- Closes the top of a surgical robot's body and is the socket for its removable camera.
- Datum: centre of the body's underside, Z up, Y to the back.
- Sits at z 174 on an egg-shaped cover, 45 × 37.2 mm, nose at y −19.7, wall 1.2 mm. A clamp squeezes that cover's sides from z 161.5 to 171.5, within 8 mm of y 0.
- Below: a metal spine 22 mm wide up to z 174, with threads at x ±7, y −2; a board 32 mm wide up to z 166.
- At y −15.3: a 6 mm guide tube up to z 175.5, a duckbill valve (7.4 mm body, 9.4 mm flange), and a seal carrier 9.4 mm across with two lugs, 11.2 mm over them, that locks by a 50° turn.
- Camera handle: 3 mm key pin at y −8.1, 10 mm long; latch fingers 4.6 mm wide at x ±18, y −10.5, reaching 6 mm down.
- Tether boot: 6.5 mm neck at y 12.4.
- 50 a year.

The lug grooves turn under a ridge inside the socket, where no straight cutter gets in easily. Sintered PA12 makes them at no extra cost, so the cap is printed with its socket up.

It is 14 mm tall above the body and flares out by up to 3 mm. The flare is needed: at y −10.5 the body's side lies only 17.5 mm out, inside the latches' 18 mm, and the carrier's 9.7 mm bore reaches y −20.15, past the nose.

The carrier's lugs drop in, turn, and rise 0.3 mm behind a detent under the valve's spring. The key slot opens to 8.3 mm at its mouth. The pin is 4 mm longer than the latches, so it finds its slot before they reach theirs.

Below, a spigot 4 mm deep centres the cap in the cover. Two cheeks go down 12.5 mm and back the cover where the clamp squeezes it. The middle is left open for spine and board.

The model, in build123d:

```python
"""Top cap."""

import math
from collections import namedtuple
from build123d import *

LEFT, RIGHT = -1, 1
SIDES = (LEFT, RIGHT)
DOWN = (0, 0, -1)
LEAD = 0.3
CLEAR = {1.6: 1.8, 2: 2.2}
SINK = {1.6: 3.3, 2: 4.2}
MASTER_L = 66
MASTER_W = 32


def polar(origin, distance, angle):
    return origin[0] + distance * math.cos(math.radians(angle)), origin[1] + distance * math.sin(math.radians(angle))


BODY_W, BODY_NOSE, BODY_BACK, BODY_CORNER, BODY_L = 45, -19.7, 17.5, 10.5, 174
BODY_ARCS = ((10, 13), (30, 40))  # radius and end angle of the ridge and of the cheek beside it
BODY_WALL = 1.2
NOTCH_W = 16
CAP_TOP = 188
CAP_SPIGOT = 4
CAP_CHEEKS = 12.5
SLEEVE_PLAY = 0.2
CAP_FLARE = ((BODY_L, 0), (177, 1), (180.5, 2.4), (184, 3), (187, 3), (CAP_TOP, 2))  # height, and how far it stands out
CAMERA_Y = -15.3
CAP_SCREW, CAP_SEAT, TETHER_Y = (7, -2), 179, 12.4
BOOT_NECK = 6.5
SPINE_W = 22
MASTER_Z = 133
GUIDE_D = 6
HANDLE_W = 36
LATCH_Y = -10.5
LATCH_W = 4.6
LATCH_T = 2.1
LATCH_REACH = 6
BARB = 0.9
KEY_PIN_D = 3
KEY_PIN_Y = CAMERA_Y + 7.2
KEY_PIN_OUT = 10
KEY_FLARE = (2.5, 3.5)
LATCH_FLARE = 1
CARRIER_D = 9.4
CARRIER_LUG = 11.2
CARRIER_LUG_W = 3
CARRIER_H = 5
CARRIER_LUG_H = 1.6
CARRIER_TURN = 50
DETENT = 0.3
VALVE_D = 7.4
VALVE_FLANGE = 1.5
VALVE_SQUEEZE = 0.3
VALVE_L = 6.5


def drill_point(d):
    return d / 2 / math.tan(math.radians(59))


Round = namedtuple("Round", "outside inside", defaults=(None,))


def turned(shape, on=Plane.XY, mode=Mode.ADD):
    """Revolves an outline about the Z of a plane."""
    inside = shape.inside or [(0, shape.outside[0][1]), (0, shape.outside[-1][1])]
    corners = [*shape.outside, *inside[::-1]]
    corners = [p for p, q in zip(corners, corners[1:] + corners[:1]) if math.dist(p, q) > 1e-6]
    revolve(Face(Wire.make_polygon([on.from_local_coords((r, 0, z)) for r, z in corners])), Axis(on.origin, on.z_dir), mode=mode)


def bore(at, way, *lengths, lead=LEAD, point=False, through=False):
    """A stepped hole through (diameter, depth) steps, with a lead-in; through: one at the far end as well."""
    outline, start = [], 0
    for d, depth in lengths:
        outline, start = outline + [(d / 2, start), (d / 2, depth)], depth
    (first, _), (last, _) = outline[0], outline[-1]
    if lead:
        outline[:1] = [(first + lead, 0), (first, lead)]
    if through and lead:
        outline[-1:] = [(last, start - lead), (last + lead, start)]
    if point:
        outline.append((0, start + drill_point(2 * last)))
    turned(Round(outline), Plane(at, z_dir=way), Mode.SUBTRACT)


def slab(x, y, z, mode=Mode.SUBTRACT):
    """A block between two values on each axis."""
    (x0, x1), (y0, y1), (z0, z1) = sorted(x), sorted(y), sorted(z)
    with Locations(((x0 + x1) / 2, (y0 + y1) / 2, (z0 + z1) / 2)):
        Box(x1 - x0, y1 - y0, z1 - z0, mode=mode)


def window(x, y, radius):
    """A rounded rectangle between two values on each axis."""
    with BuildSketch() as outline:
        with Locations((sum(x) / 2, sum(y) / 2)):
            RectangleRounded(abs(x[1] - x[0]), abs(y[1] - y[0]), radius)
    return outline.sketch


def body_section(inset=0, z=0):
    """Egg-shaped, with a rounded ridge in front."""
    with BuildSketch() as section:
        with BuildLine():
            point, start = (0, BODY_NOSE), 0
            for radius, end in (*BODY_ARCS, (None, 90)):
                radius = radius or (BODY_W / 2 - point[0]) / (1 - math.sin(math.radians(start)))
                centre = polar(point, radius, 90 + start)
                if start:
                    for side in SIDES:
                        ThreePointArc(*[(side * x, y) for x, y in (polar(centre, radius - inset, a - 90) for a in (start, (start + end) / 2, end))])
                else:
                    ThreePointArc(*[polar(centre, radius - inset, a - 90) for a in (-end, 0, end)])
                point, start = polar(centre, radius, end - 90), end
            corner = [polar((BODY_W / 2 - BODY_CORNER, BODY_BACK - BODY_CORNER), BODY_CORNER - inset, a) for a in (0, 45, 90)]
            for side in SIDES:
                Line((side * corner[0][0], point[1]), (side * corner[0][0], corner[0][1]))
                ThreePointArc(*[(side * x, y) for x, y in corner])
            Line(corner[2], (-corner[2][0], corner[2][1]))
        make_face()
    face = section.face()
    return Plane.XY.offset(z) * (face if face.normal_at().Z > 0 else -face)


def carrier_lugs(play=0):
    with BuildSketch() as lugs:
        Circle(CARRIER_LUG / 2 + play)
        Rectangle(2 * CARRIER_LUG, CARRIER_LUG_W + 2 * play, mode=Mode.INTERSECT)
    return lugs.sketch


valve_seat, inset = CAP_TOP - CARRIER_H - VALVE_FLANGE + VALVE_SQUEEZE, BODY_WALL + SLEEVE_PLAY / 2
with BuildPart() as cap:
    loft([body_section(-flare, z) for z, flare in CAP_FLARE], ruled=True)
    extrude(body_section(inset, BODY_L), -CAP_CHEEKS)  # two cheeks back the shell where the clamp grips it
    for y in (-1, 1):
        slab((-BODY_W, BODY_W), (y * (NOTCH_W / 2 + 0.5), y * BODY_W), (BODY_L - CAP_CHEEKS, BODY_L - CAP_SPIGOT))
    slab((-SPINE_W / 2 - 0.4, SPINE_W / 2 + 0.4), (BODY_NOSE, BODY_BACK), (BODY_L - CAP_CHEEKS, BODY_L))
    slab((-MASTER_W / 2 - 0.4, MASTER_W / 2 + 0.4), (BODY_NOSE, BODY_BACK), (BODY_L - CAP_CHEEKS, MASTER_Z + MASTER_L / 2 + 0.5))
    # camera socket: the carrier's lugs go in along X, turn under a ridge against the valve's spring, and rise behind it at their stop
    bore((0, CAMERA_Y, CAP_TOP), DOWN, (CARRIER_D + 0.3, CAP_TOP - valve_seat), (VALVE_D + 0.3, CARRIER_H + VALVE_L + 0.3), (GUIDE_D + 0.1, CAP_TOP - BODY_L), lead=0)
    groove = Plane((0, CAMERA_Y, CAP_TOP - CARRIER_H - DETENT - 0.1))
    for turn, height in ((0, CARRIER_H + DETENT + 0.1), (CARRIER_TURN / 2, CARRIER_LUG_H + 0.1), (CARRIER_TURN, CARRIER_LUG_H + DETENT + 0.1)):
        extrude(groove * Rot(0, 0, turn) * carrier_lugs(0.2), height, mode=Mode.SUBTRACT)
    # the handle's key pin finds this slot before the latches reach theirs
    half, (flare, depth) = KEY_PIN_D / 2 + 0.15, KEY_FLARE
    keyway = lambda z, more: Plane((0, KEY_PIN_Y, z)) * window((-half - more, half + more), (-half, half), 1)
    loft([keyway(CAP_TOP - KEY_PIN_OUT - 0.5, 0), keyway(CAP_TOP - depth, 0), keyway(CAP_TOP, flare)], ruled=True, mode=Mode.SUBTRACT)
    bore((0, TETHER_Y, CAP_TOP), DOWN, (BOOT_NECK, CAP_TOP - BODY_L), lead=0)
    for side in SIDES:
        bore((side * CAP_SCREW[0], CAP_SCREW[1], CAP_TOP), DOWN, (SINK[2], CAP_TOP - CAP_SEAT), (CLEAR[2], CAP_TOP - BODY_L), lead=0)
        wall, along = HANDLE_W / 2, (LATCH_Y - LATCH_W / 2 - 0.3, LATCH_Y + LATCH_W / 2 + 0.3)
        slot = (side * (wall - LATCH_T - BARB - 0.4), side * (wall + 0.1))
        slab(slot, along, (CAP_TOP - LATCH_REACH - 0.5, CAP_TOP))
        mouth = Face(Wire.make_polygon([(slot[0], y, CAP_TOP - z) for y, z in ((along[0] - LATCH_FLARE, 0), (along[0], 2), (along[1], 2), (along[1] + LATCH_FLARE, 0))]))
        extrude(mouth, abs(slot[1] - slot[0]), dir=(side, 0, 0), mode=Mode.SUBTRACT)
        slab((side * wall, side * BODY_W), along, (CAP_TOP - LATCH_REACH - 0.5, CAP_TOP - LATCH_REACH / 2))  # the latch catches in this window

result = cap.part
```
